- Clamps a carbon propeller to the top of its motor and spreads the screws' pressure over the laminate.
- Propeller hub below: 25 mm across, 4.5 mm thick, bore 6 mm, with four 3.2 mm holes on a 16 mm circle.
- Under the propeller, the motor has four M3 threads on the same circle, 6 mm deep from the propeller's lower face.
- A centring pin of 5.95 mm stands 1 mm proud of the propeller's upper face.
- Lift is 60 N upward and peak torque 2 N m, passed on by friction. It turns at up to 5,500 rpm, so it must be balanced, with nothing standing up to catch a hand or a lead.
- Rain and sun.
- 360 a year; crews take it off to change a propeller.

Friction has to carry 2 N m at a radius of 8 mm, or 250 N. At a coefficient of 0.2 that takes 1,250 N of clamping, about 310 N a screw, which M3 gives easily. The plate's task is to spread it, so it covers the whole 25 mm hub.

It is turned from 6061-T6 bar, then drilled and countersunk on the mill, and anodised. The 6 mm bore drops over the pin and centres the plate, which keeps it in balance.

Thickness is 4 mm. The 90 degree countersinks are 1.8 mm deep and 6.8 mm across, so the heads lie flush and 2.2 mm of metal stays beneath them. M3 x 14 screws then reach about 5.5 mm into the threads without coming out below. The upper edge has a 0.5 mm chamfer.

The part in build123d (millimetres):

```python
"""Hub plate."""

import math
from build123d import *

PROP_HUB_D = 25
PROP_BORE = 6
PROP_PCD = 16
PROP_PLATE_T, PROP_SCREW_D, PROP_SINK_D = 4, 3.2, 6.8


def polar(r, angle):
    return r * math.cos(math.radians(angle)), r * math.sin(math.radians(angle))


def circle_of(d, count=4, start=45):
    return [polar(d / 2, start + 360 * k / count) for k in range(count)]


def rounded(points, radius=0, plane=Plane.XY):
    with BuildSketch(plane) as outline:
        Polygon(*points, align=None)
        if radius:
            fillet(outline.vertices(), radius)
    return outline.sketch


def turned(profile):
    """The solid that a profile of (radius, z) gives about z."""
    with BuildPart() as solid:
        revolve(rounded(profile, plane=Plane.XZ), Axis.Z)
    return solid.part


r = PROP_HUB_D / 2
with BuildPart() as plate:
    add(turned([(PROP_BORE / 2, 0), (r, 0), (r, PROP_PLATE_T - 0.5), (r - 0.5, PROP_PLATE_T), (PROP_BORE / 2, PROP_PLATE_T)]))
    with Locations(*[(x, y, PROP_PLATE_T) for x, y in circle_of(PROP_PCD)]):
        CounterSinkHole(PROP_SCREW_D / 2, PROP_SINK_D / 2, counter_sink_angle=90)

result = plate.part
```
